Inside a spring balancer for a robot arm, this piece passes the push of two nested compression springs to a pull rod, up to 42 kN, of which 25 kN come from the outer spring. Measured along the rod from the outer spring's end face, the inner spring ends 15 mm further on, and the rod's Ø50 shoulder lies at 48 mm with 64 mm of M36 × 3 thread behind it. The outer spring is 346 outside and 278 inside, the inner one 266 and 210; the can round them has a bore of 360, which nothing may touch over a stroke of 434 mm, and 400 are needed a year.

Every face is round and concentric with the rod, so the piston is turned from a sawn slug of C45.

It is stepped like a cake. A Ø330 plate, 16 mm thick, takes the outer spring, whose coils centre on Ø312. A Ø276 step fits into that spring with 1 mm a side and, 15 mm up, forms the seat of the inner one. A Ø208 step then centres the inner spring in the same way. The plate stays 15 mm clear of the can.

The steps also put the metal where the bending is. Round the hub the piece is 46 mm thick; taken as simple radial strips, it sees about 70 MPa there at 42 kN.

A Ø60 hub meets the rod's shoulder, and the M36 × 3 thread runs through all 64 mm. An M8 set screw through the hub keeps the thread from working loose.

CAD program (CadQuery, mm):

```python
"""Piston."""

import cadquery as cq

ROD_THREAD = 36
PILOT_H = 15
OUTER_SPRING, INNER_SPRING = (346, 34), (266, 28)  # outside, wire
OUTER_PILOT, INNER_PILOT = (outside - 2 * wire - 2 for outside, wire in (OUTER_SPRING, INNER_SPRING))
PISTON_Z = -16, 48
PISTON_D, HUB_D = 330, 60
EDGE = 1
SET_SCREW = 8

piston = (
    cq.Workplane("XY", origin=(0, 0, PISTON_Z[0]))
    .circle(PISTON_D / 2).extrude(-PISTON_Z[0])
    .faces("|Z").edges().chamfer(EDGE)
)

# spring pilots and hub
for d, start, end in (
    (OUTER_PILOT, 0, PILOT_H),
    (INNER_PILOT, PILOT_H, 2 * PILOT_H),
    (HUB_D, 2 * PILOT_H, PISTON_Z[1]),
):
    step = (
        cq.Workplane("XY", origin=(0, 0, start))
        .circle(d / 2).extrude(end - start)
        .faces(">Z").edges().chamfer(EDGE)
    )
    piston = piston.union(step)

# rod thread, chamfered at both ends
piston = (
    piston.faces(">Z").workplane(origin=(0, 0, PISTON_Z[1])).hole(ROD_THREAD)
    .edges("%CIRCLE").edges(cq.selectors.RadiusNthSelector(0)).chamfer(EDGE)
)

# an M8 thread through the -x side of the hub
set_screw_hole = (
    cq.Workplane("YZ", origin=(-HUB_D / 2 - 1, 0, PISTON_Z[1] - 9))
    .circle(SET_SCREW / 2).extrude((HUB_D - ROD_THREAD) / 2 + 2)
)

result = piston.cut(set_screw_hole)
```
